Roll control of a 35 kg unmanned aeroplane that cruises at 100 km/h. The aileron continues the wing's section behind a hinge line; the same piece is to serve both wings.

- Travel: 20° up, 15° down.
- Section: 25.5 mm deep at the hinge line, half above and half below it. The trailing edge is 90 mm aft and 5.25 mm below the hinge line.
- The wing's rear web stands 3.5 mm ahead of the hinge line.
- Length: 768 mm between flap and wing tip.
- Four pin hinges at ±120 and ±330 mm from the middle, with 4.8 mm shanks reaching 24 mm aft and 5.6 mm knuckles.
- A horn at the middle, on the underside: a plate 3 mm thick with a tang 18 mm wide, its eye 25 mm below the hinge line.
- Hinge moment 0.6 N m in cruise; the servo can push with 116 N.
- Outdoor use. 80 a year.

Light, stiff and cheap at this number points to a solid wooden wedge. Cedar weighs roughly 0.3 kg at this size and needs no ribs, skins or tools. The strip is sawn to its bevels, 758 mm long, which leaves 5 mm clearance at each end. The trailing edge stays 1.5 mm thick so that it survives handling.

The nose sets the travel. Its upper bevel is 22° and its lower one 17°, each 2° more than the swing on that side, and they meet in a 3 mm flat just behind the hinge line.

Each hinge gets a 4.9 mm hole, 25 mm deep, with an 8 mm counterbore for the knuckle. The horn's slot is 3.2 mm wide and about 12 mm deep, and leaves wood above it, so the upper face stays whole. All of it is symmetrical about the middle, so one piece fits both wings. Paint keeps moisture out.

CAD program (build123d, mm):

```python
"""Aileron."""

import math
from build123d import *

GLUE = 0.1  # bond line between cut pieces
CHORD = 415
EDGE = 0.75  # half thickness of every trailing edge
HINGE_Y, HINGE_TOP, HINGE_BOTTOM = 325, 18, -7.5
HINGE_Z = (HINGE_TOP + HINGE_BOTTOM) / 2
BOTTOM_SLOPE = (-EDGE - HINGE_BOTTOM) / (CHORD - HINGE_Y)
SURFACE_L = 758
WING_WEDGE = (CHORD - HINGE_Y, HINGE_TOP - HINGE_Z, HINGE_BOTTOM - HINGE_Z, -HINGE_Z)
TAIL_WEDGE = (60, 8.1, -8.1, 0)
RUDDER_FOOT, RUDDER_TOP, RUDDER_HORN_Z = -60, 272, 52
RUDDER_MID = (RUDDER_FOOT + RUDDER_TOP) / 2
SURFACES = {
    "flap": (SURFACE_L, WING_WEDGE, (4, 32), (-330, -120, 120, 330), 0),
    "aileron": (SURFACE_L, WING_WEDGE, (22, 17), (-330, -120, 120, 330), 0),
    "elevator": (894, TAIL_WEDGE, (22, 22), (-370, -130, 130, 370), 0),
    "rudder": (RUDDER_TOP - RUDDER_FOOT, TAIL_WEDGE, (27, 27), (-138, 0, 138), RUDDER_MID - RUDDER_HORN_Z),
}
NOSE_FLAT = (0.5, 1.5)  # behind the hinge line, half height
HINGE_REACH = 24
HINGE_HOLE = 4.9
KNUCKLE_HOLE = 8
KNUCKLE_DEPTH = 3
HORN_TANG = (6, 24, 29)
HORN_SLOT = 3.175
ARM = 25
X, Y, Z = Vector(1, 0, 0), Vector(0, 1, 0), Vector(0, 0, 1)


def sin(degrees):
    return math.sin(math.radians(degrees))


def cos(degrees):
    return math.cos(math.radians(degrees))


def tan(degrees):
    return math.tan(math.radians(degrees))


def frame(origin, z=Z, x=None):
    """A place with its z along a direction, and its x as near to another as it can be."""
    z = Vector(z).normalized()
    x = Vector(x) if x is not None else X if abs(z.X) < 0.9 else Y
    return Location(Plane(origin, x - z * x.dot(z), z))


def curve(points):
    return Edge.make_spline(list(points), parameters=list(range(len(points))))


def closed(*runs):
    """A closed wire of curves (lists of points) and corners (points), joined by straight lines."""
    runs = [run if isinstance(run, list) else [run] for run in runs]
    edges = []
    for run, following in zip(runs, runs[1:] + runs[:1]):
        if len(run) > 1:
            edges.append(curve(run))
        if (run[-1] - following[0]).length > 1e-6:
            edges.append(Edge.make_line(run[-1], following[0]))
    return Wire(edges)


def turned(profile):
    """A solid of revolution about z from corners (radius, z)."""
    return Solid.revolve(Face(closed(*(Vector(r, 0, z) for r, z in profile))), 360, Axis.Z)


def drilled(place, d, depth):
    """A blind hole that runs down the z of a place, with the drill's point."""
    return turned([(0, 1), (d / 2, 1), (d / 2, -depth), (0, -depth - d / 2 / tan(59))]).moved(place)


BOTTOM_TILT = math.degrees(math.atan(BOTTOM_SLOPE))


def surface_section(kind):
    _, (chord, top, bottom, edge), bevels, _, _ = SURFACES[kind]
    back, half = NOSE_FLAT
    corners = []
    for side, high, bevel in ((1, top, bevels[0]), (-1, -bottom, bevels[1])):
        slope = (high - side * edge - EDGE) / chord
        y = (back + (high - half) * tan(bevel)) / (1 + slope * tan(bevel))
        corners += [(back, side * half), (y, side * (high - slope * y)), (chord, edge + side * EDGE)][::side]
    return corners


def surface_tilt(kind):
    """The slope of a control surface's upper face, to which its horn's slot is square."""
    chord, top, _, edge = SURFACES[kind][1]
    return math.degrees(math.atan((top - edge - EDGE) / chord))


def horn_place(kind, hand=1):
    """The horn's eye on a control surface: x aft along the horn's tang, y into the surface."""
    lean, tilt = BOTTOM_TILT * (SURFACES[kind][1] is WING_WEDGE), surface_tilt(kind)
    return frame((hand * SURFACES[kind][4], ARM * sin(lean), -ARM * cos(lean)), X, (0, cos(tilt), -sin(tilt)))


kind = "aileron"
hand = 1

length, _, _, hinges, _ = SURFACES[kind]
front, back, depth = HORN_TANG
with BuildPart() as surface:
    with BuildSketch(Plane.YZ):
        Polygon(*surface_section(kind)[::-1], align=None)
    extrude(amount=length / 2, both=True)
    for x in hinges:
        at = frame((x, 0, 0), -Y)
        add([drilled(at, HINGE_HOLE, HINGE_REACH + 1), drilled(at, KNUCKLE_HOLE, KNUCKLE_DEPTH)], mode=Mode.SUBTRACT)
    with BuildSketch(Plane(horn_place(kind, hand) * frame(((front + back) / 2, depth + GLUE, 0), -Y, X))):
        SlotCenterToCenter(back - front, HORN_SLOT)
    extrude(amount=depth, mode=Mode.SUBTRACT)

result = surface.part
```
